A drone's battery must not creep along its tray when the aircraft bumps a wall. The pack, 136 x 42 x 25 mm and 255 g, hangs under a plastic tray of 42 x 121 mm, pulled up against it by two cloth straps. A bump pushes it lengthwise with about 41 N. Pupils change packs many times a day.

We want something between the two that stops the sliding. Take the tray's centre as datum. The tray has windows for a screw key, all within 14 mm of the centre sideways and 55.5 mm lengthwise; keep these open. There is no more than 2 mm of height to spare. Quantity: 400 a year.

What stops the sliding is friction under the straps' pull, so the piece is rubber. EPDM stands weather and wear. It is cut from 1 mm sheet along a programmed path, which needs no tool of its own.

The outline is 40 x 119 mm, 1 mm inside the tray's edge all round, so that no lip sticks out to be peeled off when a pack is slid away. The middle is open, 28 x 111 mm, which keeps every key window free. What remains is a frame, 6 mm wide along the sides and 4 mm at the ends, with about 1,650 mm² of rubber. The pack rests on it near its edges and cannot rock. Corners have a radius of 3 mm. It is glued to the tray, so it stays put at pack changes.

The model, in build123d:

```python
"""Grip pad."""

from build123d import *

PACK_W = 42
PACK_L = 136
TRAY_FRONT, TRAY_BACK = -52, PACK_L / 2 + 1
TRAY_RIB = 7
GRIP_T = 1
TRAY_L = TRAY_BACK - TRAY_FRONT


def grip_outline():
    with BuildSketch() as grip:
        RectangleRounded(PACK_W - 2, TRAY_L - 2, 3)
        RectangleRounded(PACK_W - 2 * TRAY_RIB, TRAY_L - 10, 3, mode=Mode.SUBTRACT)
    return grip.face()


with BuildPart() as pad:
    extrude(grip_outline(), GRIP_T)

result = pad.part
```
